At the end of a cleaning robot's supply line, a hose (18 mm) and a cable (8 mm) leave their rubber sleeve and must turn up towards the hood's top, clear of the brushes. Design the guide. Datum: the clamp's centre on the line's axis; y towards the machine, z up.

- Sleeve: 32 mm outside, 2 mm wall, stretched over the guide's end.
- Clamp: 16 mm wide, 34.6 mm bore, closing on the sleeve.
- A loose ribbed jaw, 23.6 mm wide and 21.6 mm long, lies under the sleeve and is pressed down on hose and cable.
- A jerk of 300 N on the line must move neither of them.
- Smallest bend radii: hose 54 mm, cable 24 mm.

Clamp and guide swing about a cross axis at y = 238.6, z = 26.4. At 55° up, the guide itself must stop the swing against the hood's flat front, 9.4 mm beyond that axis, without pinching the hose. Sun and water all day; 40 a year.

A curved, hollow shape with ribs inside can't be milled in one piece, and 40 a year don't pay for a mould. So it is printed in PA12 powder and dyed black.

The spigot is 32 mm across, with separate ways for hose and cable. Three ribs in each bite 1 mm into the hose and 0.6 mm into the cable. A window of 24 x 22 mm takes the jaw. A ridge at each end stands 1.7 mm up; under the sleeve it measures 38.6 mm across, which can't pass the clamp's 34.6 mm bore.

Then comes a bend of 62° at a radius of 56 mm, just over what the hose needs. Its 28 mm bore takes both side by side, 26 mm together. The mouth flares to 43 mm, so nothing kinks over an edge. The wall is 2 mm.

A 9 mm finger on the back lands on the hood at 55° and keeps the mouth off it.

The model, in FreeCAD:

```python
"""Line horn. Ends the sleeve, grips hose and cable in its spigot, and leads them up, clear of the brushes. Its finger keeps the mouth off the hood.

The origin is the clamp's centre, with y along the line. The horn is drawn upright; in place it is rolled 37 degrees about y, and leans to +x.
CLAMP_Y, EYE_Z, FINGER_AT and the heights worked out from them count from the machine's middle, at the glass.
"""

import math
import FreeCAD as App
import Part
from FreeCAD import Vector

BODY_D = 240
GASKET_GAP = 0.4
EYE_Z = 196
TOW_RISE = 9
HOSE_D = 18
STAY_WIRE = 7
STAY_T = 0.4 * STAY_WIRE
CLAMP_Y = -368
CLAMP_H = 21
YOKE_T = 4
CABLE_D = 8
HOSE_X, CABLE_X = 4.7, -9.7  # side by side in the horn
GRIP_W, GRIP_PLAY, GRIP_RIBS, GRIP_RIB_W = 24, 0.2, 3, 4  # a ribbed jaw lies in a window of the spigot, under the clamp
HOSE_BITE, CABLE_BITE = 1, 0.6  # the ribs stand so far into hose and cable
SPIGOT_L, SPIGOT_NOSE, RIDGE_H, RIDGE_W = 34, 0.6, 1.7, 6  # the horn's end inside the sleeve, with a ridge on each side that can't pass the clamp
HORN_D, HORN_WALL, HORN_MOUTH, HORN_R, HORN_BEND, HORN_STRAIGHT, HORN_FLARE, HORN_ROLL = 32, 2, 43, 56, 62, 39, 48, 37
FINGER_D, FINGER_L, FINGER_AT = 9, 62, (55, 317)  # the stop finger on the horn's back, behind the cable, and where it lands on the hood's front (x, z)
BRIDLE_Y, BRIDLE_Z = -BODY_D / 2 - GASKET_GAP - TOW_RISE, EYE_Z  # the cross axis about which clamp and horn swing
BRIDLE_UP = 55
YOKE_Z = BRIDLE_Z - STAY_T / 2 - YOKE_T
LINE_Z = YOKE_Z - CLAMP_H
X, Y, Z = Vector(1, 0, 0), Vector(0, 1, 0), Vector(0, 0, 1)
HORN_PLACE = App.Placement(Vector(0, CLAMP_Y, LINE_Z), App.Rotation(Y, HORN_ROLL))
GRIP_L = SPIGOT_L - 2 * RIDGE_W


def turned(corners, x=0):
    """A round piece along y, from the corners (r, y) of its upright half section."""
    points = [Vector(x, y, r) for r, y in corners]
    face = Part.Face(Part.makePolygon(points + points[:1]))
    return face.revolve(Vector(x, 0, 0), Y, 360)


def spigot_outline():
    """From the tapered nose of the horn's spigot to its bend, over both ridges."""
    radius, end = HORN_D / 2, SPIGOT_L / 2
    ridge = [(radius, end - RIDGE_W), (radius + RIDGE_H, end - RIDGE_W + 2)]
    return [(radius - SPIGOT_NOSE, -end), *[(r, -y) for r, y in reversed(ridge)], *ridge, (radius, end)]


def ribbed_spigot():
    """The spigot with a way each for hose and cable; between the ridges, ribs stand into both."""
    end, pitch = SPIGOT_L / 2, GRIP_L / GRIP_RIBS
    spigot = turned([(0, -end), *spigot_outline(), (0, end)])
    for x, d, bite in ((HOSE_X, HOSE_D, HOSE_BITE), (CABLE_X, CABLE_D, CABLE_BITE)):
        free = d / 2 + GRIP_PLAY
        rib = [(free, -GRIP_RIB_W / 2), (d / 2 - bite, -GRIP_RIB_W / 4), (d / 2 - bite, GRIP_RIB_W / 4), (free, GRIP_RIB_W / 2)]
        ribs = [(r, y + pitch * (k + 0.5) - GRIP_L / 2) for k in range(GRIP_RIBS) for r, y in rib]
        spigot = spigot.cut(turned([(0, -end), (free, -end), *ribs, (free, end), (0, end)], x))
    return spigot


def finger_place():
    """The finger's tip in the horn's coordinates; with clamp and horn fully raised, z points square out of the hood's front."""
    lowered = App.Placement(Vector(0, 0, 0), App.Rotation(X, BRIDLE_UP), Vector(0, BRIDLE_Y, BRIDLE_Z))
    landing = App.Placement(Vector(FINGER_AT[0], -BODY_D / 2, FINGER_AT[1]), App.Rotation(X, 90))
    return HORN_PLACE.inverse() * lowered * landing


def finger():
    r = FINGER_D / 2
    side = r * math.sqrt(0.5)
    bottom, top = Vector(0, 0, 0), Vector(0, 0, FINGER_L)
    low, high = Vector(r, 0, r), Vector(r, 0, FINGER_L - r)
    outline = Part.Wire([
        Part.Arc(bottom, Vector(side, 0, r - side), low).toShape(),
        Part.LineSegment(low, high).toShape(),
        Part.Arc(high, Vector(side, 0, FINGER_L - r + side), top).toShape(),
        Part.LineSegment(top, bottom).toShape(),
    ])
    return Part.Face(outline).revolve(Vector(0, 0, 0), Z, 360)


outer, inner, mouth, length = HORN_D / 2, HORN_D / 2 - HORN_WALL, HORN_MOUTH / 2, HORN_STRAIGHT + HORN_FLARE
bend_angle = math.radians(HORN_BEND)
# the end of the bend, with y along the horn's centre line
out = App.Placement(
    Vector(0, SPIGOT_L / 2 + HORN_R * math.sin(bend_angle), HORN_R * (1 - math.cos(bend_angle))),
    App.Rotation(X, HORN_BEND),
).toMatrix()

window = Part.makeBox(GRIP_W, GRIP_L, HORN_D, Vector(-GRIP_W / 2, -GRIP_L / 2, 0))  # the jaw's window
spigot = ribbed_spigot().cut(window)

start = Vector(0, SPIGOT_L / 2, 0)
disc, hole = [Part.Face(Part.Wire(Part.makeCircle(r, start, Y))) for r in (outer, inner)]
ring = disc.cut(hole).Faces[0]
bend = ring.revolve(Vector(0, SPIGOT_L / 2, HORN_R), X, HORN_BEND)

flare = turned([(0, 0), (outer, 0), (outer, HORN_STRAIGHT), (mouth, length), (0, length)]).transformed(out)
bore = turned([(0, 0), (inner, 0), (inner, HORN_STRAIGHT), (mouth - HORN_WALL, length), (0, length)]).transformed(out)
flare = flare.fuse(finger().transformed(finger_place().toMatrix())).cut(bore)

result = spigot.fuse(bend).fuse(flare).removeSplitter()
Part.show(result)
```
